Four of these carry the payload of a low robot base into its welded steel frame, 800 a year in all. Each holds one hardened locating boss. Heights are from the ground, distances from the boss's axis.

- The boss sits at 167 mm height. It has a 16 mm pilot, 5 mm long, and an M12 stud reaching 23 mm down; it is tightened with 60 N m, about 25 kN. Its hexagon is 24 mm across flats.
- The bosses must stand accurately on a 416 x 300 mm pattern.
- The frame's floor plate lies from 20 to 28 mm height, with a slot for the post. A vertical web stands 18 mm outboard. Its top flange covers the post from 173 to 178 mm height, with a 34 mm hole over the boss.
- A 20 mm pivot pin passes through the web at 62 mm height, 24 mm nearer the robot's end than the boss's axis, and stands 2 mm out of the web's inner face.
- The battery's side is 25 mm inboard.
- Load: up to 2.2 kN downwards, when the payload sits over one row and the base brakes.

The load itself is slight: 2,200 N on 35 x 25 mm is 2.5 MPa. The boss sets the section, because its 24 mm hexagon needs a seat. The 25 kN of tightening presses on about 270 mm² there, some 93 MPa, which S235 bears.

So the post is a length of bright flat bar, sawn and faced to 147.5 mm; facing after welding brings it to 147 mm. It runs down to the floor plate's underside and can be welded there, and its outboard face lies flat against the web for a second weld. It stands 0.5 mm off the boss's axis to do so. The pivot pin's hole passes 1.5 mm from the post's side, so on that side the weld to the web starts at 85 mm height.

The top has a 16 mm seat, 6 mm deep, with a 0.5 mm lead-in, then 20 mm of M12 thread. The seat places the boss; the thread only pulls. Welding moves the posts, so seats and threads are cut afterwards, all four through one drill plate. It tilts their tops too, and the boss stands only as square as the top under it. So a 30 mm counterbore, guided by the same plate, first faces each top at 167 mm height through the flange's hole; what it leaves at the ends lies clear of the boss.

The part in OpenSCAD (millimetres):

```openscad
// Load post. Its milled top lies on z = 0.

$fn = 96;
eps = 0.01;

CLEARANCE = 20;
BOSS_X = 150;
WEB_X = 168;
// a post stands through a slot in the floor; its top carries the boss
POST = [35, 25];
BOSS_Z = 167;
BOSS_SEAT = [16, 6];  // diameter, depth
PITCH = 1.75;  // M12

POST_X = WEB_X - POST[0] / 2;
POST_THREAD = 20;

seat = BOSS_SEAT[0];
deep = BOSS_SEAT[1];
drill = seat - 0.5;

// (diameter, station) along a turned profile
module turned(profile) {
    rotate_extrude()
        polygon([for (p = profile) [p[0] / 2, p[1]]]);
}

function tap_drill_depth(depth) = depth + 3 * PITCH;

// Blind thread with the tap drill's run-out and point.
module tapped(m, depth) {
    core = m - PITCH;
    run_out = tap_drill_depth(depth);
    turned([
        [0, 0], [m, 0], [m, -depth], [core, -depth],
        [core, -run_out], [0, -run_out - 0.3 * core]
    ]);
}

module boss_seat() {
    turned([
        [0, eps], [seat + 1, eps], [seat + 1, 0], [seat, -0.5],
        [seat, -deep], [drill, -deep], [0, -deep - 0.3 * drill]
    ]);
}

module post() {
    height = BOSS_Z - CLEARANCE;
    difference() {
        translate([POST_X - BOSS_X - POST[0] / 2, -POST[1] / 2, -height])
            cube([POST[0], POST[1], height]);
        boss_seat();
        translate([0, 0, -deep])
            tapped(12, POST_THREAD);
    }
}

post();
```
